At both ends of its travel, a robot's turning shoulder runs an aluminium lug against this buffer, which stands on the fixed base and softens an overrun. Measured from the middle of a flat post top, 126.5 mm from the waist axis, a 12 mm steel pin stands 19 mm up; the top is 21 mm deep (toward the waist) and about 40 mm wide, the turning skirt passes 20 mm nearer the waist, and the turning covers above it start 29 mm up and lean out over the post only from about 70 mm up. The lug comes from either side and touches between 2 and 17 mm up with about 2.4 kN (304 N m over 0.1265 m); oil and coolant reach the buffer, it must change by hand when a crash has bent the pin, and 300 a year are needed.

The buffer has to cushion blows from two sides, resist oil and come off without tools. Nitrile rubber suits the oil, and a simple two-part press mould suits 300 a year.

- **Footprint 19 x 20 mm.** It stays on the 21 mm post. Across the blow it leaves 10 − 6 = 4 mm of rubber between the pin and each struck side at the foot.
- **Height 23 mm.** This covers the lug's whole band of contact, closes over the 19 mm pin with a 4 mm roof, and stays below the covers. Lifted 19 mm to come off the pin, its top reaches 23 + 19 = 42 mm, still short of where they overhang the post.
- **Blind bore, 11.8 mm at the mouth and 11.2 at its end.** The rubber stretches over the 12 mm pin and grips it without glue. The same taper lets the mould's core draw out.
- **Sides drawn in by 1°, corners of 2 mm.** The mould parts at the foot, so the block leaves the cavity freely.

The model, in build123d:

```python
"""Stop block. A rubber buffer, stretched over the stop pin.

The origin lies on the waist axis, at the underside of the base; the middle of the post's top is at x = -126.5, z = 221.
"""

from build123d import *

UP = (0, 0, 1)
FRONT = (1, 0, 0)


def facing(at, out, x=None):
    return Plane(at, x or (UP if out[0] else FRONT), out)


STOP_X, STOP_FOOT, STOP_BLOCK = -126.5, 221, (19, 20, 23)
J1_PIN, J1_PIN_DEPTH = (12, 45), 26  # soft steel inside the rubber block: it bends in a crash, and both are then changed


def sketched(shape, at=(0, 0), **sizes):
    with BuildSketch() as sketch:
        with Locations(at):
            shape(**sizes)
    return sketch.face()


def rounded(at, width, height, radius):
    return sketched(RectangleRounded, at, width=width, height=height, radius=radius)


d, length = J1_PIN
with BuildPart() as block:
    extrude(Plane.XY.offset(STOP_FOOT) * rounded((STOP_X, 0), *STOP_BLOCK[:2], 2), amount=STOP_BLOCK[2], taper=1)
    add(Solid.make_cone(d / 2 - 0.1, d / 2 - 0.4, length - J1_PIN_DEPTH, facing((STOP_X, 0, STOP_FOOT), UP)), mode=Mode.SUBTRACT)

result = block.part
```
